A benchtop laboratory instrument has a two-piece plastic front that is put together on the bench and then goes onto the sheet-metal chassis as one unit; this part joins the mouldings to each other and to the chassis, 1,200 times a year. Measured from the centre plane, the bench and the plane where the mouldings' bosses for 2.9 mm screws end, the upper moulding's bosses are 168 mm out at heights of 115, 225 and 355 mm, the lower one's 70 mm out at 42 mm and 168 mm out at 62 mm, and the chassis walls, 177.5 mm out inside, have 4.5 mm holes 10.5 mm back at heights of 100, 215 and 345 mm. Drawers pass between heights of 182 and 234 mm over a width of 295 mm, cooling air enters at 95 mm, and it carries the front's weight and light touches.

The front has to hold together before it meets the chassis, so one piece must carry all ten bosses. I cut it from 2 mm galvanised steel and bend it once at each side. It is a U: a strip 24 mm high along the bottom ties two upright legs, and the 327 mm between the legs stays open for drawers and air.

Each leg is an angle. Its 13.75 mm face lies on the bosses and has 3.4 mm holes, so the 2.9 mm screws go in from behind while the front is on the bench. Its 16 mm flange lies inside the chassis wall and is tapped M4, because the last screws can then be driven from outside with no nut to hold. Two millimetres give 2 / 0.7 = 2.9 turns of thread, enough for a light front.

The face holes end 3.55 mm short of the bend, so they stay round. The strip stops 5.25 mm short of it and needs no relief cut.

The chassis walls stand 2 x 177.5 = 355 mm apart, and a frame of that full width would jam at a small error in the bends. So each flange stands 0.25 mm inside its wall, which makes the frame 354.5 mm wide overall, and the M4 screws close the gaps.

The part in CadQuery (millimetres):

```python
"""Front frame. Bezel and lower panel are screwed to it on the bench; it is screwed to the chassis from both sides."""

import cadquery as cq

X, Y = cq.Vector(1, 0, 0), cq.Vector(0, 1, 0)
SIDES = (-1, 1)
STEEL = 2
INNER = 177.5
FLANGE_X = INNER - 0.25  # clear of the chassis wall, so that the frame goes in
BOSS_X = 168
FRAME_LEG = 16

BEZEL_SCREWS = [(s * BOSS_X, z) for s in SIDES for z in (115, 225, 355)]
PANEL_SCREWS = [(s * x, z) for s in SIDES for x, z in ((70, 42), (BOSS_X, 62))]
FRAME_SCREWS = [(10.5, z) for z in (100, 215, 345)]


def angle(corner, out, up, width, root, leg, t, r=None):
    """Bent sheet: root runs along out to the outside corner, and leg rises from there along up."""
    r = r or t
    return (
        cq.Workplane(cq.Plane(corner, xDir=out, normal=out.cross(up)))
        .moveTo(-root, 0)
        .lineTo(-(r + t), 0)
        .tangentArcPoint((0, r + t), relative=False)
        .lineTo(0, leg)
        .lineTo(-t, leg)
        .lineTo(-t, r + t)
        .tangentArcPoint((-(r + t), t), relative=False)
        .lineTo(-root, t)
        .close()
        .extrude(width / 2, both=True)
    )


frame = angle(
    cq.Vector(FLANGE_X, 0, 205), -Y, -X, 318, FRAME_LEG, FLANGE_X - BOSS_X + 4.5, STEEL
).mirror("YZ", union=True)

plate = (
    cq.Workplane("XY", origin=(0, 0, 30))
    .box(2 * BOSS_X, STEEL, 54 - 30, centered=(True, False, False))
)

front_holes = (
    cq.Workplane("XZ")
    .pushPoints(BEZEL_SCREWS + PANEL_SCREWS)
    .circle(3.4 / 2)
    .extrude(-STEEL)
)

side_holes = (
    cq.Workplane("YZ")
    .pushPoints(FRAME_SCREWS)
    .circle(4 / 2)
    .extrude(INNER + STEEL, both=True)
)

result = frame.union(plate).cut(front_holes).cut(side_holes)
```
